Design the last gear before the reducer that turns a robot about its vertical axis. It sits on the reducer's hollow input, centred by a spigot of 156 mm diameter and 8 mm height, on a flange of 210 mm with six M8 threads on a 184 mm circle. A cable sleeve of 130 mm diameter stands in the middle and must stay free. The mating idler has 45 teeth of module 3, is 28 mm wide with a 20° pressure angle, and runs at a centre distance of 198 mm. The peak torque is 11,000 N m at the robot, 262 N m here after the 42:1 reducer, at up to 700 rpm in oil. The shop can grind bores but not tooth flanks. One per robot, 1,500 a year.

The centre distance fixes the teeth: 2 × 198 / 3 − 45 = 87. The pitch diameter is 261 mm, so the peak load is 262 / 0.1305 = 2.0 kN, or 72 N per millimetre of the 28 mm face. That is light for case-hardened 16MnCr5.

The blank is turned, hobbed and hardened, and its bore is then ground to run true on the spigot. The flanks stay as hardened, so each tooth is thinned by 0.1 mm for backlash.

The bore has the spigot's 156 mm and clears the cable sleeve. The web around it is only 17 mm thick, inside a recess of 224 mm. The M8 heads sit in that recess, below the gear's face, and about 15 mm of rim remains under the teeth. Six plain 9 mm holes take the screws, whose friction carries the torque.

The model, in build123d:

```python
"""Centre gear."""

import math
from typing import NamedTuple
from build123d import *

TIGHT = 0.02  # on a pressed diameter
EDGE_BREAK = 0.5  # on the milled edges that a hand meets
CENTRE = [(0, 0)]
PITCH = {3: 0.5, 4: 0.7, 5: 0.8, 6: 1, 8: 1.25, 10: 1.5, 12: 1.75, 16: 2, 20: 2.5, 32: 1.5, 36: 2}
CUT = Mode.SUBTRACT


def point(axis, spot, height):
    u, v = spot
    return Vector({"X": (height, u, v), "Y": (u, height, v), "Z": (u, v, height)}[axis])


def level(axis, height, spot=(0, 0)):
    plane = {"X": Plane.YZ, "Y": Plane.XZ, "Z": Plane.XY}[axis]
    return Plane(point(axis, spot, height), plane.x_dir, plane.z_dir)


def polar(radius, angle, about=(0, 0)):
    return (about[0] + radius * math.cos(math.radians(angle)), about[1] + radius * math.sin(math.radians(angle)))


def ring(radius, count, start=0, about=(0, 0)):
    return [polar(radius, start + 360 * k / count, about) for k in range(count)]


def oblong(u0, u1, v0, v1, radius=0):
    return [(u0, v0, radius), (u1, v0, radius), (u1, v1, radius), (u0, v1, radius)]


def neighbours(corners):
    """Each corner, the directions to the corner before and the one after it, and its radius."""
    points = [Vector(*corner[:2]) for corner in corners]
    for k, here in enumerate(points):
        yield here, (points[k - 1] - here).normalized(), (points[(k + 1) % len(points)] - here).normalized(), (*corners[k], 0)[2]


def outline(corners):
    """The face inside corners (u, v) or (u, v, fillet radius)."""
    turns = []
    for here, back, ahead, radius in neighbours(corners):
        half = math.radians(back.get_angle(ahead)) / 2
        run, rise = radius / math.tan(half), radius / math.sin(half) - radius
        turns.append([here + back * run, here + (back + ahead).normalized() * rise, here + ahead * run] if radius else [here])
    sides = []
    for turn, following in zip(turns, turns[1:] + turns[:1]):
        if len(turn) == 3:
            sides.append(Edge.make_three_point_arc(*turn))
        if (following[0] - turn[-1]).length > 1e-6:
            sides.append(Edge.make_line(turn[-1], following[0]))
    return Face(Wire(sides))


def chamfered(profile, size=0.5):
    """An anticlockwise profile (radius, height) with its square outside corners broken."""
    broken = []
    for k, (here, back, ahead, _) in enumerate(neighbours(profile)):
        room = min(math.dist(profile[k][:2], profile[j][:2]) for j in (k - 1, (k + 1) % len(profile)))
        outside = here.X > 0 and ahead.cross(back).Z > 0.999 and room > 0.1
        broken += [(p.X, p.Y) for p in ([here + back * size, here + ahead * size] if outside else [here])]
    return broken


def stepped(outside, inside=(), start=0, chamfer=0.5):
    """The profile of a turned piece from its steps (diameter, height at which the step ends)."""
    def side(steps):
        heights = [start, *(height for _, height in steps)]
        return [(d / 2, z) for (d, high), low in zip(steps, heights) for z in (low, high)]
    return chamfered(side(outside) + side(inside or [(0, outside[-1][1])])[::-1], chamfer)


def prism(axis, sketch, start, end, radii=(0, 0)):
    """An extruded sketch or list of corners; radii: the fillets at its start and its end."""
    way = point(axis, (0, 0), 1 if end > start else -1)
    with BuildPart(mode=Mode.PRIVATE) as feature:
        extrude(level(axis, start) * (outline(sketch) if isinstance(sketch, list) else sketch), abs(end - start), dir=way)
        for radius, side in zip(radii, (0, -1)):
            if radius:
                fillet(feature.faces().sort_by(Axis((0, 0, 0), way))[side].edges(), radius)
    return feature.part


def rounds(axis, profile, spots):
    """A profile of (radius, height) or (radius, height, fillet), revolved at each spot."""
    across, way = point(axis, (1, 0), 0), point(axis, (0, 0), 1)
    body = Solid.revolve(Plane((0, 0, 0), across, across.cross(way)) * outline(profile), 360, Axis((0, 0, 0), way))
    return [Pos(point(axis, spot, 0)) * body for spot in spots]


def pad(axis, sketch, start, end, radii=(0, 0), mode=Mode.ADD):
    add(prism(axis, sketch, start, end, radii), mode=mode)


def turned(axis, profile, spots=CENTRE, mode=Mode.ADD):
    add(rounds(axis, profile, spots), mode=mode)


class Cut(NamedTuple):
    """What a tool takes away along an axis, from start to end."""
    kind: str  # seat (a milled bore or round face), flat (a milled outline), chamfer (of a counterbore, or of a bore that is cut from its other end), edge or mouth (the break round a face or a window), drill, tap or ream
    axis: str
    spots: list  # centres, or the corners of an outline
    d: float
    start: float
    end: float
    inner: float = 0  # the spigot that a seat leaves standing
    lead: float = 0  # lead-in chamfer at the mouth of a bore that fits, the break of a seat's edge, or a hole's countersink
    fit: bool = False  # a bore that fits, and has no chamfer

    @property
    def way(self):
        return 1 if self.end > self.start else -1

    @property
    def pilot(self):
        """Diameter and end of the drilled hole."""
        if self.kind == "tap":
            return round(self.d - PITCH[self.d] + 0.01, 1), self.end + self.way * 3 * PITCH[self.d]
        if self.kind == "ream":
            return self.d - (0.2 if self.d <= 13 else 0.5), self.end
        return self.d, self.end


DRILL_POINT = 0.3  # length of a 118 degree point, in diameters
BREAKS = ("edge", "mouth")


def swept(cut):
    """The solids that a cut's tools sweep."""
    r, mouth = cut.d / 2, cut.start
    if cut.kind == "flat":
        return [prism(cut.axis, cut.spots, mouth, cut.end)]
    rim = [(r + cut.lead, mouth), (r, mouth + cut.way * cut.lead)] if cut.lead else [(r, mouth)]
    if cut.kind == "chamfer":
        return rounds(cut.axis, [(0, mouth), rim[0], (r + cut.lead - abs(cut.end - mouth), cut.end), (0, cut.end)], cut.spots)
    if cut.kind == "seat":
        return rounds(cut.axis, [(cut.inner / 2, mouth), *rim, (r, cut.end), (cut.inner / 2, cut.end)], cut.spots)
    d, end = cut.pilot
    step = [(d / 2, z) for z in dict.fromkeys((cut.end, end)) if d < cut.d]
    return rounds(cut.axis, [(0, mouth), *rim, (r, cut.end), *step, (0, end + cut.way * DRILL_POINT * d)], cut.spots)


def machine(cuts):
    if cuts:
        if solids := [solid for cut in cuts.values() if cut.kind not in BREAKS for solid in swept(cut)]:
            add(solids, mode=CUT)
        for cut in cuts.values():
            if cut.kind in BREAKS:
                border = level(cut.axis, cut.start) * outline(cut.spots).outer_wire()
                at_face = edges().filter_by_position(getattr(Axis, cut.axis), cut.start - 0.01, cut.start + 0.01)
                chamfer([edge for edge in at_face if border.distance_to(edge @ 0.5) < 0.1], EDGE_BREAK)


KEYS = {16: (5, 2), 19: (6, 2.5), 28: (8, 3), 100: (28, 6)}  # DIN 6885: width, and height over the shaft
KEY_ROOM = 0.3


def keyway(d, start, end):
    width, over = KEYS[d]
    pad("Z", oblong(0, d / 2 + over + KEY_ROOM, -width / 2, width / 2), start, end, mode=CUT)


CENTRE_GEAR_HOLES = ring(92, 6)


class Gear(NamedTuple):
    """Teeth from z = 0 to width, one of them on +x."""
    module: float
    teeth: int
    width: float
    bore: float
    shift: float = 0
    angle: float = 20  # pressure angle
    thinned: float = 0.1  # off each tooth, for backlash

    @property
    def radius(self):
        return self.module * self.teeth / 2

    @property
    def outside(self):
        return self.module * (self.teeth + 2 + 2 * self.shift)


SWING_IDLER = Gear(3, 45, 28, 42)
CENTRE_GEAR = Gear(3, 87, 28, 156)
BEND_IDLER = Gear(2, 77, 16, 42)
IDLER_SHOULDER = 4
CENTRE_GEAR_CUTS = {"screw holes": Cut("drill", "Z", CENTRE_GEAR_HOLES, 9, 17, -1)}


def gear_blank(gear):
    bearing_seat = [(38, IDLER_SHOULDER), (gear.bore - TIGHT / 2, gear.width)]  # a light press, with retaining compound
    bores = {SWING_IDLER: bearing_seat, BEND_IDLER: bearing_seat, CENTRE_GEAR: [(gear.bore, 17), (224, gear.width)]}
    return stepped([(gear.outside, gear.width)], bores.get(gear, [(gear.bore, gear.width)]))


def tooth_gaps(gear):
    """Cuts the involute gaps."""
    alpha = math.radians(gear.angle)
    base, root, tip = gear.radius * math.cos(alpha), gear.outside / 2 - 2.25 * gear.module, gear.outside / 2 + 0.1
    thickness = gear.module * (math.pi / 2 + 2 * gear.shift * math.tan(alpha)) - gear.thinned

    def flank(r, side):
        roll = math.acos(min(base / r, 1))
        half = math.degrees(thickness / (2 * gear.radius) + math.tan(alpha) - alpha - math.tan(roll) + roll)
        return polar(r, half if side > 0 else 360 / gear.teeth - half)

    foot = max(base, root)
    arcs = [(0, 0.1, 0.3), (0.3, 0.62, 1)] if gear.teeth < 20 else [(0, 0.45, 1)]  # in shares of the flank's height
    with BuildSketch(mode=Mode.PRIVATE) as gap:
        with BuildLine():
            for side in (1, -1):
                for shares in arcs:
                    ThreePointArc([flank(foot + share * (tip - foot), side) for share in shares])
                if foot > root:
                    Line(flank(root, side), flank(foot, side))
            Line(flank(root, 1), flank(root, -1))
            Polyline(flank(tip, 1), polar(tip + 1, 180 / gear.teeth), flank(tip, -1))
        make_face()
    cutter = Solid.extrude(gap.face(), (0, 0, gear.width))
    add([Rot(0, 0, 360 * k / gear.teeth) * cutter for k in range(gear.teeth)], mode=CUT)


gear = CENTRE_GEAR
cuts = CENTRE_GEAR_CUTS

with BuildPart() as part:
    turned("Z", gear_blank(gear))
    if gear.bore in KEYS:
        keyway(gear.bore, 0, gear.width)
    machine(cuts)
    tooth_gaps(gear)

result = part.part
```
